Remote operation of a circuit breaker: a gear motor has to turn the same spindle as the hand lever, through one pair of gears. This is the larger gear.

- Motor: 30 N m at 10 rpm. The spindle needs twice that torque at half the speed.
- Shaft centres are 40.5 mm apart. The pinion will be cut to match this gear.
- Spindle: 12.03 mm square. The gear is slid on by hand at assembly, between a cam and a crank that are pressed on 14 mm apart.
- Motion: 160° forward to close, 160° back to reset.
- Indoors, -25 to 40 °C, 30 years, with grease only at assembly.
- 2,000 a year.

Ratio and centres fix the pitch diameters at 27 and 54 mm; the tooth size is still open. Module 1.5 gives 18 and 36 teeth. The pinion's 18 are just above the 17 at which undercutting begins, so coarser teeth, though stronger at the root, would lose part of their working flank.

The tooth force is 30 N m/13.5 mm = 2.2 kN. Over the full 14 mm between cam and crank, with a form factor of 0.38, the tooth root sees 2,220/(14 x 1.5 x 0.38) = 278 MPa. Module 1 would raise that to nearly 390 MPa. 42CrMo4 carries the load, and nitriding gives the flanks a hard skin for 30 years on one greasing. It distorts little, so the teeth need no grinding afterwards.

The bore is a broached square of 12.1 mm, which slides on with 0.07 mm of play. Cam and crank hold the wheel endways, and it needs neither hub nor screw. The blank is turned from bar and hobbed on its own square, so that teeth and bore run true. Each tooth is cut 0.05 mm thin for backlash.

The part in build123d (millimetres):

```python
"""Drive wheel."""

from functools import cache
from math import acos, cos, degrees, pi, radians, sin, tan
from build123d import *

MODULE = 1.5
BACKLASH = 0.05
WHEEL_TEETH = 36
GEAR_WIDE = 14
SQUARE = 12
CUT = Mode.SUBTRACT


def polar(r, angle, about=(0, 0)):
    return about[0] + r * cos(radians(angle)), about[1] + r * sin(radians(angle))


def raised(sketch, z0, z1, on=Plane.XY, mode=Mode.ADD, draft=0):
    """A sketch extruded from z0 to z1 above a plane."""
    extrude(on.offset(z0) * sketch, abs(z1 - z0), dir=on.z_dir * (1 if z1 > z0 else -1), taper=draft, mode=mode)


def square_hole(t, flats=SQUARE):
    raised(centred(flats, flats), 0, t, mode=CUT)


def outline(points, r=0):
    """A polygon with all corners rounded by r; a third number rounds that corner alone."""
    corners = [p[:2] for p in points]
    area = sum(a[0] * b[1] - b[0] * a[1] for a, b in zip(corners, corners[1:] + corners[:1]))
    with BuildSketch() as s:
        Polygon(*(corners if area > 0 else corners[::-1]), align=None)
        if r:
            fillet(s.vertices(), r)
        for x, y, radius in (p for p in points if len(p) > 2):
            fillet(s.vertices().sort_by_distance((x, y, 0))[0], radius)
    return s.sketch


def oblong(x, y, r=0):
    return outline([(x[0], y[0]), (x[1], y[0]), (x[1], y[1]), (x[0], y[1])], r)


def centred(wide, high, r=0, at=(0, 0)):
    return oblong((at[0] - wide / 2, at[0] + wide / 2), (at[1] - high / 2, at[1] + high / 2), r)


def gear(teeth):
    """Involute spur teeth of 20 degrees, the first on +x."""
    pitch = MODULE * teeth / 2
    base, root, tip = pitch * cos(radians(20)), pitch - 1.25 * MODULE, pitch + MODULE
    involute = lambda r: tan(acos(base / r)) - acos(base / r)
    half = lambda r: degrees((pi * MODULE - 2 * BACKLASH) / 4 / pitch + involute(pitch) - involute(max(r, base)))
    radii = [max(base, root) + (tip - max(base, root)) * k / 4 for k in range(5)]
    with BuildSketch() as s:
        with BuildLine():
            for a in (360 * k / teeth for k in range(teeth)):
                for hand in (-1, 1):
                    Spline(*(polar(r, a + hand * half(r)) for r in radii))
                    if base > root:
                        Line(polar(root, a + hand * half(root)), polar(base, a + hand * half(root)))
                CenterArc((0, 0), tip, a - half(tip), 2 * half(tip))
                CenterArc((0, 0), root, a + half(root), 360 / teeth - 2 * half(root))
        make_face()
    return s.sketch


WHEEL_SQUARE = SQUARE + 0.1


@cache
def make_drive_wheel():
    """Slides onto the square, between the pressed-on cam and crank."""
    with BuildPart() as p:
        raised(gear(WHEEL_TEETH), 0, GEAR_WIDE)
        square_hole(GEAR_WIDE, WHEEL_SQUARE)
    return p.part


result = make_drive_wheel()
```
